Customers connect the middle 400 V phase of our transformer from above. Please design the plate that their cable lugs lie on. It carries 1,443 A continuously.

The lugs take two M16 bolts at 44.45 mm pitch, one behind the other from front to rear. Six small tap-off wires, on M6 screws, need places too.

The plate bolts to the front of an upright bar, 75 mm wide. With distances forward from the core's middle plane and heights from the floor, the bar's face is at 230 mm and its top at 1,298 mm. A fixed M12 bolt passes through at 1,272 mm. The bar can sit up to 4 mm off it in height and 2 mm sideways, and the plate goes with the bar, on M4 screws 25 mm to each side at 1,286 mm.

Behind the bar lies an earthed clamp, its top at 1,300 mm, from 145 to 205 mm. Any lug bolt's nut over it needs 5.5 mm of air. One per transformer, 300 transformers a year.

A strip of copper bar, 75 x 8 mm, matches the upright bar's width and carries 1,443 / 600 = 2.4 A/mm². Sawn to length, bent twice, drilled and tinned, it needs no other joint.

Its foot laps the upright bar over 44 mm. The first bend begins just above the bar's top, so the lap stays flat. The plate then leans back over the clamp and levels out with its underside at 1,341 mm. That is 41 mm above earthed steel, or 37 mm when the bar sits 4 mm low: 5.5 mm of air, a 3 mm washer and a 14.8 mm nut then leave 13.7 mm for the bolt's end.

The lug holes are 17 mm, at 20 and 64.45 mm from the end. Six 7 mm holes for the tap-off wires flank them. Where they lie beside the front lug hole, the density rises to about 3.9 A/mm², but only over a few millimetres and under the lug.

The fixed M12 bolt gets a 20 mm round hole, so the plate can shift 4 mm with its bar.

The model, in OpenSCAD:

```openscad
// Flat terminal.

$fn = 96;

LAP_SCREW_HOLE = 4.5;  // M4 clearance hole
BAR_W = 75;
BAR_T = 10;
BAR_BACK = 220;
BAR_BOLT_Z = 1272;
TERMINAL_HOLE = 20;
TERMINAL_T = 8;
TERMINAL_BEND = 10;
TERMINAL_0 = 1254;
JOGGLE_Z = 1305;
TERMINAL_Y = BAR_BACK + BAR_T + TERMINAL_T / 2;
FLAT_KNEE = 198;
FLAT_END = 107;
FLAT_Z = 1345;  // the middle terminal lies 41 over the earthed clamp: room for M16 nuts, and 5.5 of air
FLAT_TERMINAL_PATH = [
    [-TERMINAL_Y, TERMINAL_0],
    [-TERMINAL_Y, JOGGLE_Z],
    [-FLAT_KNEE, FLAT_Z],
    [-FLAT_END, FLAT_Z]
];
LUG_HOLE = 17;  // M16 cable lugs at the NEMA pitch
LUG_END = 20;
NEMA_PITCH = 44.45;
WIRE_HOLE = 7;
WIRE_HOLE_X = 22;
WIRE_HOLE_END = 9;
WIRE_HOLE_PITCH = 30;
LAP_SCREW_X = 25;
LAP_SCREW_Z = 1286;
SIDES = [-1, 1];
BEND_STEPS = 24;
eps = 0.01;

function heading(p, q) = atan2(q.y - p.y, q.x - p.x);

// The unit vector to the right of a heading.
function right(a) = [sin(a), -cos(a)];

// One side of a strip whose bends all turn right, with radius r at each bend.
function side(path, t, bend, r) =
    let (
        last = len(path) - 1,
        middle = bend + t / 2,
        a = [for (k = [0 : last - 1]) heading(path[k], path[k + 1])]
    )
    [
        path[0] + (middle - r) * right(a[0]),
        for (k = [1 : last - 1])
            let (
                n = right(a[k - 1]),
                m = right(a[k]),
                centre = path[k] + middle * (n + m) / (1 + n * m)
            )
            for (i = [0 : BEND_STEPS])
                centre - r * right(a[k - 1] + (a[k] - a[k - 1]) * i / BEND_STEPS),
        path[last] + (middle - r) * right(a[last - 1])
    ];

// The section of a strip along its middle line, with the inside radius of its bends.
module bent(path, t, bend) {
    outside = side(path, t, bend, bend + t);
    inside = side(path, t, bend, bend);
    polygon(concat(outside, [for (i = [len(inside) - 1 : -1 : 0]) inside[i]]));
}

// A hole down through the flat end, counted back from its tip.
module end_hole(x, back, d)
    translate([x, -FLAT_END - back, FLAT_Z - TERMINAL_T / 2 - eps])
        cylinder(d = d, h = TERMINAL_T + 2 * eps);

// A hole through the upright part, from the face on the bar.
module bar_hole(x, z, d)
    translate([x, -BAR_BACK - BAR_T + eps, z])
        rotate([90, 0, 0])
            cylinder(d = d, h = TERMINAL_T + 2 * eps);

module flat_terminal() {
    difference() {
        rotate([90, 0, 90])
            linear_extrude(height = BAR_W, center = true)
                bent(FLAT_TERMINAL_PATH, TERMINAL_T, TERMINAL_BEND);

        for (k = [0 : 1])
            end_hole(0, LUG_END + k * NEMA_PITCH, LUG_HOLE);
        for (k = [0 : 2], s = SIDES)
            end_hole(s * WIRE_HOLE_X, WIRE_HOLE_END + k * WIRE_HOLE_PITCH, WIRE_HOLE);
        bar_hole(0, BAR_BOLT_Z, TERMINAL_HOLE);
        for (s = SIDES)
            bar_hole(s * LAP_SCREW_X, LAP_SCREW_Z, LAP_SCREW_HOLE);
    }
}

flat_terminal();
```
